Three supports hold the plastic lid of a robot's base above its equipment plate, with their feet at (−125, −14) and (140, ±160) mm from the base's centre, x rearward. The plate's top and the lid's underside are 140 mm apart; M4 x 10 screws enter from both ends, through 4 mm of plate below and 3 mm of lid above. A lidar looks out between the two levels, so the support should be slim, and a person leaning on the bare lid may put 300 N on one of them; 6,000 a year, dry and indoors.

A plain round post does this job, so it is sawn from 10 mm 6061-T6 bar to 140 mm and tapped M4 at both ends. No turning is needed.

Strength leaves a wide margin. At the tapped end 66 mm² remain, so 300 N gives 4.5 MPa. The post would buckle only at π² x 69,000 x 491 / 140² = 17 kN. The thread sets the diameter in practice: 10 mm leaves 3 mm of metal round an M4 hole and a shoulder for plate and lid to bear on.

The threads are 10 mm deep. The screws enter 6 mm from below and 7 mm from above, so neither bottoms before it clamps. Both ends are alike, and the post can't be fitted the wrong way up.

CAD program (CadQuery, mm):

```python
"""Lid post, drawn about its own axis with its foot on z = 0; the heights below are from the floor."""

import cadquery as cq

WALL = 3
NECK_Z = 393
PLATE_T = 4
UPPER_Z = 246
UPPER_TOP = UPPER_Z + PLATE_T
LID_POST_D = 10


def tapped_ends(body, d, depth, length):
    holes = (
        cq.Workplane("XY")
        .circle(d / 2)
        .extrude(depth)
        .union(cq.Workplane("XY", origin=(0, 0, length)).circle(d / 2).extrude(-depth))
    )
    return body.cut(holes)


d = LID_POST_D
length = NECK_Z - WALL - UPPER_TOP
thread = 4

part = cq.Workplane("XY").circle(d / 2).extrude(length)
part = tapped_ends(part, thread, 2.5 * thread, length)

result = part
```
